Corner post for the upper bed of a country-style bunk; 2,000 a year, indoors. Our lathe takes 1,000 mm.

Datum: post axis, z = 0 on the post below. That post's round seat is 60 mm across, with a 15 mm dowel standing 45 mm proud. All rails end 41 mm from the axis.

**At −x**
- Side rail, 22 thick, z 338–450, centred on y = −2: M6 bolts at z 360 and 428, dowel at 394.
- Guardrails, 26 thick, z 520–590 and 660–730: screws at 576 and 716, dowels at 543 and 683.

**At +y**
- End rail z 350–444, crest rail z 661–734, both 22 thick: screws at 417 and 705, dowels at 366, 392, 674 and 690.

Screws are 7 mm; they and the bolts enter from the far side. Dowels are 10 x 40, half in each piece. Loads: 1,000 N down, 500 N outward at the upper guardrail.

Five rails need flat faces, and the style asks for turning, so the post is an 82 mm pine square turned only where no rail lands. The necks lie at z 480–508, between side rail and guardrail, and at 616–644, between the two guardrails. Their shoulders slope at 45 degrees, so the tool meets the corners gradually. At 737 mm long it fits the lathe.

The foot is a bun 79 mm across that narrows to match the seat below. 1,000 N on that ring is only about 0.4 MPa. The dowel's hole is 15.5 mm wide and 46 deep, so the bed drops on easily and rests on wood, not on the dowel.

Bolts get 7 mm holes and screws 8 mm, right through. Dowel holes are 20.5 mm deep, half a millimetre more than the dowel needs. Where two screws cross, at z 716 and 705, only 3 mm of wood remains, so the holes are bored in a jig.

The part in FreeCAD (millimetres):

```python
"""Upper post B."""

import math

import FreeCAD as App
import Part
from FreeCAD import Vector

POST, POST_EDGE = 82, 4
SPLIT, TOP, BED_PITCH = 778, 1515, 830
UPPER_SHIFT = BED_PITCH - SPLIT  # the upper bed's legs are so much longer
NECK_R, BEAD_R, BUN_R, END_R, CROWN_R, SWING_R, COVE = 35, 37.5, 39.5, 32, 42, 60, 3.5
FOOT_H, FOOT_EDGE, LEG_Z, NECK_H, NECK_Z = 62, 3, 76, 28, (428, 564)
THICK = 22
GUARD_T = 26  # flush outside with the side rails
SIDE_H, SIDE_Z, SIDE_OUT = 112, 342, 2
END_Z = 298
END_SCREW = 67
CREST_Z, CREST_SCREW = 609, 44
END_DOWELS, CREST_DOWELS = (16, 42), (13, 29)  # glued, above the rail's underside
FRAME_SCREW_Z = (END_Z + END_SCREW, CREST_Z + CREST_SCREW)
FRAME_DOWEL_Z = [END_Z + z for z in END_DOWELS] + [CREST_Z + z for z in CREST_DOWELS]
GUARD_H, GUARD_GAP, GUARD_SCREW, GUARD_DOWEL = 70, 70, 21, -12
GUARD_Z = [SIDE_Z + BED_PITCH + (SIDE_H - GUARD_H) / 2 + n * (GUARD_H + GUARD_GAP) for n in (1, 2)]
GUARD_OUT = SIDE_OUT + (THICK - GUARD_T) / 2
BOLT_Z = (-34, 34)
BOLT_CLEAR = 7
CLEAR_D = 8
DOWEL_D, DOWEL_L = 10, 40
STACK_D, STACK_L, STACK_PLAY = 15, 90, 0.5  # it stands in the lower post and has play in the upper
SPARE, DOWEL_SPARE = 1, 0.5  # a blind hole is so much deeper than what goes into it
DOWEL_DEPTH = DOWEL_L / 2 + DOWEL_SPARE


def toward(start, target, distance):
    """Point at a distance from start, in the direction of target."""
    return start + (target - start).normalize() * distance


def line_round(corner, along, across, bead, radius):
    """Start, middle and end of the rounding from a line to a bead.

    A negative radius puts the rounding inside the bead.
    """
    offset = corner + across * radius - bead.Center
    b = offset.dot(along)
    reach = bead.Radius + radius
    centre = bead.Center + offset + along * (math.sqrt(b**2 - offset.dot(offset) + reach**2) - b)
    return (
        centre - across * radius,
        toward(centre, corner, abs(radius)),
        toward(bead.Center, centre, bead.Radius),
    )


def bead_round(corner, lower, upper, radius):
    """Start, middle and end of the cove between two beads."""
    between = upper.Center - lower.Center
    distance = between.Length
    between.normalize()
    r1, r2 = lower.Radius + radius, upper.Radius + radius
    x = (distance**2 + r1**2 - r2**2) / (2 * distance)
    outward = Vector(between.z, 0, -between.x)
    centre = lower.Center + between * x + outward * math.sqrt(r1**2 - x**2)
    return (
        toward(lower.Center, centre, lower.Radius),
        toward(centre, corner, radius),
        toward(upper.Center, centre, upper.Radius),
    )


def post_profile():
    """Foot, collar and two beads, with square blocks between them."""
    low, high = (z + shift for z in NECK_Z)
    slope = SWING_R - NECK_R
    up, down = Vector(1, 0, 1).normalize(), Vector(1, 0, -1).normalize()

    end = Vector(END_R, 0, 0)
    bun_mid = Vector(BUN_R, 0, FOOT_H / 2)
    groove = Vector(NECK_R + 1, 0, FOOT_H)
    collar_mid = Vector(BEAD_R + 1, 0, (FOOT_H + LEG_Z) / 2)
    leg = Vector(NECK_R, 0, LEG_Z)
    bun = Part.Circle(end, bun_mid, groove)
    collar = Part.Circle(groove, collar_mid, leg)

    foot_edge = line_round(end, Vector(1, 0, 0), Vector(0, 0, -1), bun, -FOOT_EDGE)
    groove_cove = bead_round(groove, bun, collar, COVE)
    leg_cove = line_round(leg, up, down, collar, COVE)
    edges = [
        Part.Arc(*foot_edge).toShape(),
        Part.Arc(foot_edge[2], bun_mid, groove_cove[0]).toShape(),
        Part.Arc(*groove_cove).toShape(),
        Part.Arc(groove_cove[2], collar_mid, leg_cove[2]).toShape(),
        Part.Arc(*reversed(leg_cove)).toShape(),
    ]

    last, block_z = leg_cove[0], LEG_Z + slope
    for z in (low, high):
        bottom, top = Vector(NECK_R, 0, z), Vector(NECK_R, 0, z + NECK_H)
        middle = Vector(BEAD_R, 0, z + NECK_H / 2)
        bead = Part.Circle(bottom, middle, top)
        under = line_round(bottom, down, up, bead, COVE)
        over = line_round(top, up, down, bead, COVE)
        block = [last, Vector(SWING_R, 0, block_z), Vector(SWING_R, 0, z - slope), under[0]]
        edges += Part.makePolygon(block).Edges
        edges += [
            Part.Arc(*under).toShape(),
            Part.Arc(under[2], middle, over[2]).toShape(),
            Part.Arc(*reversed(over)).toShape(),
        ]
        last, block_z = over[0], z + NECK_H + slope

    edges += Part.makePolygon([
        last,
        Vector(SWING_R, 0, block_z),
        Vector(SWING_R, 0, height - SWING_R + CROWN_R),
        Vector(CROWN_R, 0, height),
        Vector(0, 0, height),
        Vector(0, 0, 0),
        foot_edge[0],
    ]).Edges
    return Part.Face(Part.Wire(edges))


shift, height = UPPER_SHIFT, TOP - SPLIT
face, guards = -POST / 2, [z - SPLIT for z in GUARD_Z]

turned = post_profile().revolve(Vector(0, 0, 0), Vector(0, 0, 1), 360)

post = Part.makeBox(POST, POST, height, Vector(face, face, 0))
post = post.makeFillet(POST_EDGE, [e for e in post.Edges if e.BoundBox.ZLength > height / 2])
post = post.common(turned)


def front_hole(z, diameter, depth):
    return Part.makeCylinder(diameter / 2, depth, Vector(0, face, z), Vector(0, 1, 0))


def back_hole(z, diameter, depth):
    return Part.makeCylinder(diameter / 2, depth, Vector(0, -face, z), Vector(0, -1, 0))


def side_hole(y, z, diameter, depth):
    return Part.makeCylinder(diameter / 2, depth, Vector(face, y, z), Vector(1, 0, 0))


holes = [front_hole(shift + z, CLEAR_D, POST) for z in FRAME_SCREW_Z]
holes += [back_hole(shift + z, DOWEL_D, DOWEL_DEPTH) for z in FRAME_DOWEL_Z]
holes += [side_hole(-SIDE_OUT, shift + SIDE_Z + z, BOLT_CLEAR, POST) for z in BOLT_Z]
holes.append(side_hole(-SIDE_OUT, shift + SIDE_Z, DOWEL_D, DOWEL_DEPTH))
holes += [side_hole(-GUARD_OUT, z + GUARD_SCREW, CLEAR_D, POST) for z in guards]
holes += [side_hole(-GUARD_OUT, z + GUARD_DOWEL, DOWEL_D, DOWEL_DEPTH) for z in guards]
holes.append(Part.makeCylinder((STACK_D + STACK_PLAY) / 2, STACK_L / 2 + SPARE))

result = post.cut(holes)
Part.show(result)
```
